The lower jaw of a toy grabber is a single 4 mm plate, too narrow to hold a cork or a sweet steadily. Add a piece to each face that widens the gripping edge.

Positions are from the bolt on which the finger turns, with y up and the fingers pointing down.
- Gripping edge of the jaw: from (9.5, −40.5) to (−10, −56), with eight saw teeth 1.2 mm deep, then on to a tip at about (−19.5, −70).
- Two M2.5 x 16 screws pass through all three layers, at (11, −50) and (−10, −61). Their nuts need about 2 mm of thread.
- Knuckle bolt at (20, −28.5): stay 8 mm away from its centre.

The grip is about 5 N, and 8 N when squeezed hard. Objects weigh up to 30 g. Make 10,000 a year, two per arm.

Two pads of 4 mm birch plywood bring the gripping edge from 4 to 12 mm wide. The screws then pass through 12 mm, which leaves 4 mm for each nut. Thicker pads would soon use that up.

The teeth are the jaw's own: eight, about 3.1 mm apart and 1.2 mm deep, on the same line. The three layers then meet the object as one row. A laser cuts them with the outline, and the same piece fits both faces without being turned over.

The pad runs about 9 mm past the teeth and ends near y −65. The jaw's tip goes on alone, narrow enough to pick at small things. The upper end stops more than 11 mm from the knuckle bolt.

The two 2.9 mm holes are 24 mm apart, so the pad can't turn under the grip. The outer corners are rounded by 2 to 3 mm.

The part in CadQuery (millimetres):

```python
"""Jaw pad."""

import cadquery as cq

THIN = 4
HOLE = {2: 2.9, 2.5: 2.9, 3: 3.3, 4: 4.3, 5: 5.3}  # the beam cuts clean holes down to 0.7 of the thickness
PAD_SCREWS = [(11, -50), (-10, -61)]  # M2.5, for holes that the beam can cut
TOOTH_PITCH, TOOTH_DEPTH = 3, 1.2


def outline(*corners):
    """A polygon; a corner with a third number is rounded to that radius."""
    plate = cq.Workplane("XY").polyline([c[:2] for c in corners]).close().extrude(THIN)
    for x, y, radius in (c for c in corners if len(c) == 3):
        corner = cq.selectors.NearestToPointSelector((x, y, THIN / 2))
        plate = plate.edges("|Z").edges(corner).fillet(radius)
    return plate


def teeth(start, end):
    """The corners of a row of saw teeth, whose gullets lie to the left of the run."""
    run = cq.Vector(*end) - cq.Vector(*start)
    left = cq.Vector(-run.y, run.x).normalized()
    count = round(run.Length / TOOTH_PITCH)
    points = [cq.Vector(*start) + run * (k / 2 / count) + left * (TOOTH_DEPTH * (k % 2)) for k in range(2 * count + 1)]
    return [(p.x, p.y) for p in points]


LOWER_TEETH = ((9.5, -40.5), (-10, -56))

result = (
    outline((17.5, -40, 2), *teeth(*LOWER_TEETH), (-14.5, -56.5, 2), (-14, -65.5, 2.5), (-7, -64.5), (15, -53, 3))
    .faces(">Z")
    .workplane(origin=(0, 0, 0))
    .pushPoints(PAD_SCREWS)
    .hole(HOLE[2.5])
)
```
